- Holds a thin antenna mast upright at the edge of a drone's frame, and lets its cable through.
- Datum: top of the frame plate, z = 0, on the mast's axis.
- Plate: 2 mm thick, with an 8.4 mm hole in a round tab of 38 mm diameter. A thin M8 nut, 4 mm high, goes on from below.
- Mast: carbon tube, 5 mm outside and 3 mm inside; its lower end stands at z = 10.
- Cable: up to 2.5 mm, from the mast down through the plate.
- Load: an antenna disc of 36 g, 160 mm above the plate, shaken by rotors at 46 to 65 Hz.
- Room: a cover's wall stands 22 mm from the axis.
- The mast is taken off for service.
- Rain and spray. 600 a year.

Everything here but two spanner flats is round about one axis, so the foot is turned from 6061-T6 bar in one piece with its stud. The flats are then milled, and the foot is anodised against spray.

The disc shakes the mast sideways, so it is bonded into a deep seat: 20 mm in a 5.1 mm bore, four times the mast's diameter. That leaves a 314 mm² bond. A 3 mm hole carries on through the stud for the cable, in line with the mast's own bore, so the cable meets no step.

A 16 mm base spreads the side load on the plate and fits well inside the tab. Above it the body narrows to 10 mm, and it tapers at the top toward the mast.

The M8 stud is 8 mm long: 2 mm of plate, 4 mm of nut and 2 mm to spare. A 2 mm relief groove under the base lets the shoulder seat flat and keeps the thread out of the plate.

The nut goes on with thread lock, as the rotors would shake a plain one loose. If the foot were round all over, no spanner could hold it while the nut is tightened or undone for service, and pliers would bite through the anodising. So the 10 mm body has two flats, 8 mm across, from z = 5 to z = 11. They leave 1.45 mm of wall beside the mast's seat.

The part in CadQuery (millimetres):

```python
"""Mast foot. Stands on its tab at z = 0, on an M8 stud; the antenna's cable runs through it."""

import cadquery as cq

MAST_D = 5
FOOT_H, FOOT_D, FOOT_BASE_D, FOOT_STUD, FOOT_DEPTH, FOOT_BORE = 30, 10, 16, 8, 20, 3
FOOT_FLATS = (8, 5, 11)  # size across, lower end and upper end

FOOT_SEAT_D, FOOT_RELIEF = MAST_D + 0.1, (3.2, 2)
FOOT_TOP = [(FOOT_SEAT_D / 2 + 1, FOOT_H), (FOOT_D / 2, FOOT_H - 6), (FOOT_D / 2, 5), (FOOT_BASE_D / 2, 2), (FOOT_BASE_D / 2, 0)]

r, width = FOOT_RELIEF
FOOT_THREAD = [(r, -FOOT_STUD), (4, 4 - r - FOOT_STUD), (4, -width), (r, -width), (r, 0)]

foot = (
    cq.Workplane("XZ")
    .polyline([(0, -FOOT_STUD), *FOOT_THREAD, *FOOT_TOP[::-1], (0, FOOT_H)])
    .close()
    .revolve(360, (0, 0), (0, 1))
    .faces(">Z")
    .workplane()
    .cboreHole(FOOT_BORE, FOOT_SEAT_D, FOOT_DEPTH)
)

# A spanner on these flats holds the foot while the nut is turned
across, low, high = FOOT_FLATS
flats = (
    cq.Workplane("XY", origin=(0, 0, low))
    .pushPoints([(side * (across + FOOT_D) / 2, 0) for side in (-1, 1)])
    .rect(FOOT_D, FOOT_D)
    .extrude(high - low)
)

result = foot.cut(flats)
```
